The turning tip of an M3 screw must not grind on the wire in our screw terminals. We want a loose piece between the two, 36,000 a year.

Datum: the screw's axis. The screw passes down through a fixed cage that reaches 3 mm to the front and 3 mm to the rear, with 4.4 mm between its side walls. The piece rides up and down in the cage, in the 4 mm between its roof and a lug at the bottom. It presses the wire on the lug with about 670 N.

The wire, in a crimped sleeve 1.8 mm square, is pushed in from the front, often blind, and has to find its way under the piece. Pulling it out again must not bring the piece along. Behind the cage there is a housing channel 7.1 mm wide, whose rear wall is 4.5 mm from the datum and has an upright slot 6.2 mm wide in it.

A T-shaped plate is to meet this, blanked from 0.76 mm DC01 steel, bent once and zinc plated. Steel suits a piece that a screw tip turns on under load.

The stem is 4 mm wide and slides in the cage with 0.2 mm a side. At the rear, a cross-piece 6.4 mm wide and 1.2 mm long lies behind the cage, in the channel. It is wider than the 4.4 mm between the cage's walls, so the plate cannot follow the wire out. The rear wall, 0.15 mm behind it, is there to stop it the other way, but beside the slot it overlaps the cross-piece by only 0.1 mm a side, so this is to be tested.

In front the plate runs on past the cage and its last 4 mm turns up by 45 degrees, to lead a wire pushed in blind under the plate. Nothing lifts the plate when the screw is backed off, so it lies on the lug. With only 1.5 mm turned up by 30 degrees, the nose's lower edge would be 0.8 mm above the lug. The 1.8 mm sleeve would run against the nose, or pass over it into the 3.3 mm between plate and roof, where the screw would grind on it. Even 4 mm at 30 degrees would clear the sleeve by only 0.25 mm, too little for a blind wire. At 45 degrees the lower edge stands 2.9 mm above the lug, 1.1 mm clear of the sleeve, and the upper edge 3.5 mm, which leaves 0.5 mm up to the level of the roof, too little for a sleeve pushed straight in. While the plate lies flat, only one tilted down by more than 25 degrees could still slip over the nose. But a wire that presses on the nose tips the loose plate forward over the lug's front edge, and once it has tipped by 10 degrees, a sleeve tilted by about 12 gets over it. This is to be tested with wires pushed in blind. The bend lies outside the cage, so the part under the screw stays flat.

CAD program (CadQuery, mm):

```python
"""Pressure plate. Lies between screw and wire. Its ears stay behind the cage, and its nose leads the wire under it.

The screw's axis, the datum, stands at x = 0, y = 12.5. The front is toward +Y, and z = 0 is the plate's upper face.
"""

from math import cos, radians, sin, tan
import cadquery as cq

STRIP = 0.76
SMALL_LENGTH = 6  # clamp for an ISO 8764 no. 1 blade, 4.5 across
MOUTH_BACK = 8
BLOCK_CLAMP_Y = 12.5
GUARD_W, GUARD_EARS, GUARD_NOSE, GUARD_R = 4, (6.4, 1.2), 4, 0.4  # pressure plate

GUARD_BACK, GUARD_BEND = MOUTH_BACK + 0.15, BLOCK_CLAMP_Y + SMALL_LENGTH / 2 + 0.4
GUARD_PATH = [(GUARD_BACK, -STRIP / 2), (GUARD_BEND, -STRIP / 2),
              (GUARD_BEND + GUARD_NOSE * cos(radians(45)), GUARD_NOSE * sin(radians(45)) - STRIP / 2)]

# Corners of the strip's section, on both sides of its middle line
tip_y, tip_z = GUARD_PATH[-1]
dy, dz = STRIP / 2 * sin(radians(45)), STRIP / 2 * cos(radians(45))
miter = STRIP / 2 * tan(radians(22.5))
top_bend = (GUARD_BEND - miter, 0)
bottom_bend = (GUARD_BEND + miter, -STRIP)

plate = (
    cq.Workplane("YZ")
    .polyline([(GUARD_BACK, -STRIP), bottom_bend, (tip_y + dy, tip_z - dz),
               (tip_y - dy, tip_z + dz), top_bend, (GUARD_BACK, 0)])
    .close()
    .extrude(GUARD_W / 2, both=True)
)
plate = plate.edges(cq.selectors.NearestToPointSelector((0, *top_bend))).fillet(GUARD_R)
plate = plate.edges(cq.selectors.NearestToPointSelector((0, *bottom_bend))).fillet(GUARD_R + STRIP)

ears = (
    cq.Workplane("XY", origin=(0, GUARD_BACK, -STRIP))
    .box(*GUARD_EARS, STRIP, centered=(True, False, False))
)

result = plate.union(ears)
```
